- Joins the upper arm tube of a palletizing robot to the cast housing of its elbow joint.
- Datum: the mouth of the housing's socket; plus is towards the tube.
- Socket: 136 mm bore, 18.5 mm deep, in a neck 148 mm across. It has sixteen countersunk holes for radial M5 screws, 10 mm inside the mouth, and a slot 5.06 mm wide and 7.5 mm deep that sets the angle.
- Tube: drawn aluminium, 115 mm outside and 107 mm inside, with up to 0.6 mm of size error and ovality. It ends at +21 mm and has eight M5 threads through its wall, evenly spaced at +46 mm.
- Load: 400 N·m bending, from a 20 kg carton at full reach lifted at 2.5 m/s².
- Cables and an air hose pass through the middle.
- The arm works beside people, indoors.
- Make 150 a year.

Two round fits and a bending load make this a turned part, cut from 6061-T6 tube.

The spigot is 135.94 mm, so it slips into the socket with 0.06 mm of play. Its 12 mm wall takes sixteen M5 threads. At 400 N·m the worst screw carries 4 × 400/(16 × 0.136) = 735 N, about 52 MPa in shear. A 5 mm pin hole fixes the angle.

Drawn tube is too uneven for a close fit, so the tube's seat is 115.7 mm and 40 mm deep, and gap-filling epoxy takes up the 0.35 mm a side. Eight M5 countersunk screws back up the glue. Alone they would press on the tube's wall with 1,740/(5 × 4) = 87 MPa, which 6061-T6 stands.

Outside, a cone leads from 146 mm at the housing to 129 mm. The screw heads lie in a waist 16 mm wide and 2 mm deep. The bore never falls below the tube's 107 mm.

The part in FreeCAD (millimetres):

```python
"""Elbow collar."""

import math
import FreeCAD as App
import Part
from FreeCAD import Vector

CLEAR = {3: 3.4, 4: 4.5, 5: 5.5, 6: 6.6, 8: 9, 10: 11, 12: 13.5, 16: 17.5}
SUNK_HEAD = 2.24  # ISO 10642: head diameter over thread diameter
SLIP = 0.06
TUBE_GAP = 0.7
holes = 16
socket, socket_depth = 136, 18
radial_d, radial_at = 5, 10
SEAM = 0.5
CLOCK_PIN_OUT = 3
pin_angle = 180 + 180 / holes
UPPER_TUBE = (115, 107)
foot, cone = 146, 30
ring, top = 129, 61
seat = 21
screw = 5
COLLAR_SCREWS, COLLAR_SCREW_IN, WAIST_W, WAIST_DEPTH = 8, 15, 16, 2


def chamfered(points):
    """A closed outline, with a chamfer at each corner that has a third number."""
    out = []
    for before, p, after in zip(points[-1:] + points[:-1], points, points[1:] + points[:1]):
        for q in (before, after) if len(p) == 3 else (p,):
            share = p[2] / math.dist(p[:2], q[:2]) if len(p) == 3 else 0
            out.append((p[0] + (q[0] - p[0]) * share, p[1] + (q[1] - p[1]) * share))
    return out


def spin(profile):
    """Revolves a profile of (radius, z) about z."""
    points = [Vector(r, 0, z) for r, z in chamfered(profile)]
    face = Part.Face(Part.makePolygon(points + points[:1]))
    return face.revolve(Vector(0, 0, 0), Vector(0, 0, 1), 360)


def drill(where, d, depth):
    """Holes that run down the z axis of each location."""
    hole = Part.makeCylinder(d / 2, depth, Vector(0, 0, -depth))
    return [hole.transformed(place.toMatrix()) for place in where]


def countersink(where, d, depth):
    height = (SUNK_HEAD - 1) * d / 2 + 1
    head = Part.makeCone(d / 2, SUNK_HEAD * d / 2 + 1, height, Vector(0, 0, 1 - height))
    return [head.transformed(place.toMatrix()) for place in where] + drill(where, CLEAR[d], depth)


def outwards(r, angle, z):
    """A location on a barrel, its z axis pointing outwards."""
    turn = App.Placement(Vector(0, 0, 0), App.Rotation(Vector(0, 0, 1), angle))
    return turn * App.Placement(Vector(r, 0, z), App.Rotation(Vector(0, 1, 0), 90))


def radial(d, count, z):
    """Locations round a barrel, their z axes pointing outwards."""
    return [outwards(d / 2, 360 * k / count, z) for k in range(count)]


def clock_pin_hole():
    depth = 2 * radial_d - CLOCK_PIN_OUT + 2
    place = outwards((socket - SLIP) / 2 + 1, pin_angle, -radial_d / 2 - 2)
    return drill([place], radial_d, depth + 1)


def collar_profile():
    outer, inner = UPPER_TUBE
    spigot, rim, at = (socket - SLIP) / 2, socket / 2 - 2.4 * radial_d, top - COLLAR_SCREW_IN
    groove = [(ring / 2, at - WAIST_W / 2), (ring / 2 - WAIST_DEPTH, at - WAIST_W / 2),
              (ring / 2 - WAIST_DEPTH, at + WAIST_W / 2), (ring / 2, at + WAIST_W / 2)]
    outside = [(foot / 2, SEAM), (foot / 2, 2), (ring / 2, cone)]
    hollow = [(inner / 2, seat), (inner / 2, seat - 6), (rim, -2)]
    return [(rim, -socket_depth - SEAM, 0.5), (spigot, -socket_depth - SEAM, 0.8), (spigot, SEAM), *outside, *groove,
            (ring / 2, top, 1), ((outer + TUBE_GAP) / 2, top, 1), ((outer + TUBE_GAP) / 2, seat), *hollow]


def collar_screws():
    return radial(ring - 2 * WAIST_DEPTH - 0.2, COLLAR_SCREWS, top - COLLAR_SCREW_IN)


part = spin(collar_profile())
part = part.cut(drill(radial(socket, holes, -radial_at), radial_d, 2.4 * radial_d + 1))
part = part.cut(clock_pin_hole())
part = part.cut(countersink(collar_screws(), screw, 7))

result = part
Part.show(result)
```
